- Drives the wheel axle of a robot vacuum from a vertical shaft, at a right angle.
- Datum: the point where the two axes cross; z up along the shaft.
- Mating gear: acetal, straight bevel, 21 teeth, module 0.8, 20° pressure angle. The ratio is 1.4 to 1, with the pinion faster.
- Shaft: steel. Its end is at z = 5.5, with a knurled 2.5 mm seat up to a 3 mm shoulder at z = 11.4.
- Housing: a flat acetal ceiling at z = 11.6, with a 3.15 mm hole for the shaft. It must take the upward thrust.
- Below, the axle's collar reaches z = 2.5.
- Speed 175 rpm; torque up to 0.13 N m when the wheels are locked; thrust then about 5 N.
- Grease, some dust, both directions of turning.
- One per robot: 50,000 a year.

The ratio and the mating gear fix 15 teeth of module 0.8. At that size and volume the gear is injection moulded. I choose PA6 because it wears less against acetal than acetal does against itself.

At 0.13 N m the teeth carry about 25.5 N at their mean radius of 5.1 mm. Counting 3.2 mm of face, that is 25.5/(3.2 x 0.68 x 0.31) = 38 MPa at the root. Damp nylon has little left above that, so the torque limit must hold.

A 6.6 mm hub behind the teeth ends at z = 11.4, on the shaft's shoulder. It leaves 0.2 mm to the ceiling, on which it takes the thrust. The mould is gated on the free front face, so no gate scar rubs there. The 2.42 mm bore presses on the knurl.

The model, in CadQuery:

```python
"""Bevel pinion."""

from math import acos, atan2, cos, degrees, hypot, pi, radians, sin, tan
import cadquery as cq

SIDES = (-1, 1)
TURRET_H = 13.5
END_D = 2.5
PRESS = 0.08
BEVEL_M, BEVEL_PINION, BEVEL_CROWN, BEVEL_FACE = 0.8, 15, 21, 3.2
PINION_BACK = 9.2
PINION_END = TURRET_H - 2.1
BACKLASH = 0.09


def polar(r, angle):
    return r * cos(radians(angle)), r * sin(radians(angle))


def revolved(*points):
    """Revolves (radius, height) points about z."""
    return cq.Workplane("XZ").polyline(points).close().revolve(360, (0, 0, 0), (0, 1, 0))


def tooth_flank(module, teeth):
    """(radius, half angle) at the root, foot, middle and tip of a 20 degree involute tooth."""
    pitch = module * teeth / 2
    base, root, tip = pitch * cos(radians(20)), pitch - 1.25 * module, pitch + module
    involute = lambda r: tan(acos(base / r)) - acos(base / r)
    half = lambda r: degrees((pi * module - BACKLASH) / (4 * pitch) + involute(pitch) - involute(max(r, base)))
    foot = max(root, base)
    return [(r, half(r)) for r in (root, foot, (foot + tip) / 2, tip)]


def bevel_front(teeth, mate):
    """From the cones' apex to the gear's flat front."""
    return (1 - 2 * BEVEL_FACE / (BEVEL_M * hypot(teeth, mate))) * BEVEL_M * (mate / 2 - sin(atan2(teeth, mate)))


def bevel_gear(teeth, mate, back, hub_end, seat):
    """A straight bevel gear with its apex at the origin and its hub toward +z, to be pressed on a knurled seat."""
    cone = atan2(teeth, mate)
    distance = BEVEL_M * hypot(teeth, mate) / 2
    virtual = teeth / cos(cone)
    tip_r, root_slope = BEVEL_M * (teeth / 2 + cos(cone)), tan(cone - atan2(1.25 * BEVEL_M, distance))
    front = bevel_front(teeth, mate)
    bore_r = (seat - PRESS) / 2

    heel = cq.Plane((0, 0, distance / cos(cone)), (cos(cone), 0, -sin(cone)), (sin(cone), 0, cos(cone)))
    left, right = ([polar(r, s * a) for r, a in tooth_flank(BEVEL_M, virtual)] for s in SIDES)
    section = (
        cq.Workplane(heel)
        .moveTo(*left[0])
        .lineTo(*left[1])
        .threePointArc(left[2], left[3])
        .lineTo(*right[3])
        .threePointArc(right[2], right[1])
        .lineTo(*right[0])
        .lineTo(right[0][0] - 0.4, right[0][1])
        .lineTo(left[0][0] - 0.4, left[0][1])
        .close()
        .val()
    )
    tooth = cq.Solid.makeLoft([section.scale(f) for f in (0.5, 1.3)], True)
    tooth_ring = cq.Workplane().newObject(
        [tooth.rotate((0, 0, 0), (0, 0, 1), 360 * k / teeth) for k in range(teeth)]
    )

    return (
        revolved((0, 0), (back * root_slope, back), (0, back))
        .union(tooth_ring)
        .intersect(revolved((0, front), (tip_r - 0.1, front), (tip_r, back), (0, back)))
        .union(revolved((0, back), (3.3, back), (3.2, hub_end), (0, hub_end)))
        .cut(
            revolved(
                (0, front),
                (bore_r + 0.3, front),
                (bore_r, front + 0.3),
                (bore_r, hub_end - 0.1),
                (bore_r + 0.1, hub_end),
                (0, hub_end),
            )
        )
    )


result = bevel_gear(BEVEL_PINION, BEVEL_CROWN, PINION_BACK, PINION_END, END_D)
```
